This is the foot of a scissor car jack. It stands on firm ground and carries two arms on 10 mm cross pins, 27 mm above the ground and 17 mm either side of the centre. Each arm is 48 mm wide over its walls, sweeps a 20.3 mm radius around its pin with its toothed end, and swings outward from 83.5° down to 5.5° above horizontal, where its underside passes 16 mm above the ground at 70 mm from the centre. Each arm presses on its pin with up to 21 kN, under the full load at 28°, and the car's 2,000 kg goes into the ground. The jack is used on wet, salted roads and stows in a space 110 mm wide. We need 100,000 a year.

The foot has to be narrow at the pins and broad on the ground, so I draw it as one waisted tray from 4 mm S355. At 100,000 a year a draw die pays. The sheet is blanked, drawn in one stroke, trimmed, and pierced through both cheeks last, so that forming can't pull the holes out of line. Powder coat protects it.

The cheeks stand 48.8 mm apart inside, which leaves 0.4 mm each side of the arms. Each hole takes half an arm's force: 10.5 kN / (10 × 4 mm) = 263 MPa, within S355. The holes are 10.3 mm.

The tray flares to 96 mm at its ends and is 141 mm long, for a steady stance. The sides fall from 38.5 mm at the pins to 10 mm at the ends. The floor leaves 2.7 mm under the sweeping arm ends.

CAD program (FreeCAD, mm):

```python
"""Base."""

import FreeCAD as App
import Part
from FreeCAD import Vector

PIVOT_X, PIVOT_Z = 17, 27  # the base's pivots
PLAY = 0.4  # between painted walls
PIN_HOLE = 10.3
LOWER_Y = 24
BASE_T, BASE_BEND = 4, 4
BASE_L, BASE_W, BASE_H, BASE_Y = 141, 96, 38.5, LOWER_Y + PLAY + BASE_T
WAIST_X, FLARE_X, CHEEK_X, TOE_X, TOE_H = 29, 62, 32, 65, 10


def rounded(prism, direction, corners):
    """Round a prism's long edges, given as (distance from the middle in x, radius)."""
    for x, r in corners:
        edges = [
            e
            for e in prism.Edges
            if abs(e.tangentAt(e.FirstParameter).dot(direction)) > 0.999
            and abs(abs(e.CenterOfMass.x) - x) < 0.01
            and e.CenterOfMass.z > 0
        ]
        prism = prism.makeFillet(r, edges)
    return prism


def about_x(corners):
    return corners + [(x, -y) for x, y in corners[::-1]]


def about_y(corners):
    return corners + [(-x, y) for x, y in corners[::-1]]


# The base's waisted body, longer than it is trimmed
corners = about_x(about_y([(BASE_L / 2 + 20, BASE_W / 2), (FLARE_X, BASE_W / 2), (WAIST_X, BASE_Y)]))
outline = Part.makePolygon([Vector(x, y, 0) for x, y in corners + corners[:1]])
body = Part.Face(outline).extrude(Vector(0, 0, BASE_H + 1))
body = rounded(body, Vector(0, 0, 1), [(BASE_L / 2 + 20, 12), (FLARE_X, 30), (WAIST_X, 20)])
bottom = min(body.Faces, key=lambda f: f.CenterOfMass.z)
body = body.makeFillet(BASE_BEND + BASE_T, bottom.Edges).Solids[0]
top = max(body.Faces, key=lambda f: f.CenterOfMass.z)
tray = body.makeThickness([top], -BASE_T, 1e-4, True)

# Its side view, with the pin holes
corners = about_y([(BASE_L / 2, -1), (BASE_L / 2, TOE_H), (TOE_X, TOE_H), (CHEEK_X, BASE_H)])
outline = Part.makePolygon([Vector(x, -BASE_W, z) for x, z in corners + corners[:1]])
side = Part.Face(outline).extrude(Vector(0, 2 * BASE_W, 0))
side = rounded(side, Vector(0, 1, 0), [(BASE_L / 2, 2), (TOE_X, 6), (CHEEK_X, 25)])
for x in (-PIVOT_X, PIVOT_X):
    pin = Part.makeCylinder(PIN_HOLE / 2, 2 * BASE_W, Vector(x, -BASE_W, PIVOT_Z), Vector(0, 1, 0))
    side = side.cut(pin)

result = tray.common(side)
Part.show(result)
```
